We need the arm that carries a hub-motor wheel on a floor robot and lets it follow the ground, 9° down and 4° up. Take the pivot as datum, where a welded-in bearing sleeve has a 30 mm spigot. The wheel's fixed axle, 16 mm with two flats 12 mm apart, sits 160 mm behind and 48 mm below. A fixed 22 mm post, 216 mm straight behind the pivot, has to limit the travel. A coil spring of 40 mm diameter pushes down over the axle on a 6 mm steel plate, whose top is 38 mm above the pivot; the spring's axis is 8 mm inboard of the arm's middle. The tyre's middle runs 45 mm outboard of the arm's outer face; at worst it carries 740 N, with 230 N of traction. The motor's 6 mm lead is clipped to the arm's outer face by an M4 screw, 80 mm behind and 15 mm below the pivot. One design must serve left and right, 600 a year.

The wheel stands beside the arm, so the main load is twist: 740 N × 49 mm to the plate's middle = 36 N·m. The spring pushes down 8 mm inboard of that middle and adds at most 740 N × 8 mm = 6 N·m, which makes 42 N·m. An 8 mm S235 plate takes it. At the window between axle and spring about 68 mm of web height is left, which gives 42,000 × 8 / (68 × 8³ / 3) = 29 MPa.

A flat plate works with either face outward, so the same piece fits both sides. Its main interfaces are laser-cut: a 30.2 mm hole for the sleeve, an axle hole with flats 12.2 mm apart that stops the axle from turning, and a 6 mm deep notch in the top edge for the spring's plate.

A curved slot, 24 mm wide and centred on the pivot, runs over the 22 mm post. Its ends are the stops, so no further parts are needed, and 12 mm of metal surrounds it. One M4 thread holds the motor lead's clip. The arm is tumbled, then coated after welding.

The part in CadQuery (millimetres):

```python
"""Swing arm. The ends of a curved slot meet the stop post.

y runs rearward from the wheel's axle and z up from the floor, so the pivot lies at y = -160, z = 148; x = 0 is the plate's middle.
"""

import math
import cadquery as cq

TENON_PLAY = 0.2
POST_D = 22
ARM_CLIP_AT = (-80, 122)
HUB_LEAD_D = 6
CLIP_REACH = 8
WHEEL_D = 200
AXLE_D = 16
AXLE_FLATS = 12
SWING_PIVOT, SWING_STOP, SWING_T, SWING_TOP_Z = (-160, 148), (56, 148), 8, 186
SWING_RANGE, SWING_SLOT, SWING_WINDOW, SWING_WINDOW_AT = [-9, 4], 24, (76, 36, 10), (-18, 146)
SLEEVE_SPIGOT_D = 30
SWING_EAR_R = 26
SPRING_D = 40
SPRING_PLATE_T = 6
END_PLAY = 0.2

ARM_CLIP_SCREW = (ARM_CLIP_AT[0], ARM_CLIP_AT[1] + HUB_LEAD_D / 2 + CLIP_REACH)


def axle_section(play):
    width, height = 2 * AXLE_D, AXLE_FLATS + play
    round_bar = cq.Workplane("YZ").center(*axle).circle((AXLE_D + 2 * play) / 2).extrude(SWING_T, both=True)
    flats = cq.Workplane("YZ").center(*axle).rect(width, height).extrude(SWING_T, both=True)
    return round_bar.intersect(flats)


def around_pivot(radius, angle):
    """The y and z of a point at a radius and angle about the pivot."""
    angle = math.radians(angle)
    return SWING_PIVOT[0] + radius * math.cos(angle), SWING_PIVOT[1] + radius * math.sin(angle)


def curved_slot(width):
    """The outline of a round-ended slot along the stop post's travel."""
    low, high = play - bump, -droop - play
    middle = (low + high) / 2
    inner, outer = reach - width / 2, reach + width / 2
    return (
        cq.Workplane("YZ")
        .moveTo(*around_pivot(inner, low))
        .threePointArc(around_pivot(inner, middle), around_pivot(inner, high))
        .tangentArcPoint(around_pivot(outer, high), relative=False)
        .threePointArc(around_pivot(outer, middle), around_pivot(outer, low))
        .tangentArcPoint(around_pivot(inner, low), relative=False)
        .close()
    )


axle, reach, (droop, bump) = (0, WHEEL_D / 2), SWING_STOP[0] - SWING_PIVOT[0], SWING_RANGE
play = math.degrees((SWING_SLOT - POST_D) / 2 / reach)

corners = [
    (SWING_PIVOT[0] - SWING_EAR_R, SWING_PIVOT[1] - SWING_EAR_R + 4),
    (-20, axle[1] - 26),
    (24, axle[1] - 26),
    (SWING_STOP[0] + 18, SWING_STOP[1] - 26),
    (SWING_STOP[0], SWING_TOP_Z),
    (-40, SWING_TOP_Z),
    (SWING_PIVOT[0] - SWING_EAR_R, SWING_PIVOT[1] + SWING_EAR_R),
]
outline = cq.Sketch().polygon(corners + corners[:1]).vertices().fillet(16)

pivot_hole = cq.Workplane("YZ").center(*SWING_PIVOT).circle((SLEEVE_SPIGOT_D + END_PLAY) / 2).extrude(SWING_T, both=True)
window = (
    cq.Workplane("YZ")
    .center(*SWING_WINDOW_AT)
    .rect(*SWING_WINDOW[:2])
    .extrude(SWING_T, both=True)
    .edges("|X")
    .fillet(SWING_WINDOW[2])
)
spring_seat = (
    cq.Workplane("YZ")
    .center(0, SWING_TOP_Z)
    .rect(SPRING_D + TENON_PLAY, 2 * SPRING_PLATE_T)
    .extrude(SWING_T, both=True)
)
clip_screw_hole = cq.Workplane("YZ").center(*ARM_CLIP_SCREW).circle(4 / 2).extrude(SWING_T, both=True)

arm = (
    cq.Workplane("YZ")
    .placeSketch(outline)
    .extrude(SWING_T / 2, both=True)
    .union(curved_slot(2 * SWING_SLOT).extrude(SWING_T / 2, both=True))
    .cut(curved_slot(SWING_SLOT).extrude(SWING_T, both=True))
    .cut(pivot_hole)
    .cut(window)
    .cut(spring_seat)
    .cut(axle_section(END_PLAY))
    .cut(clip_screw_hole)
)

result = arm
```
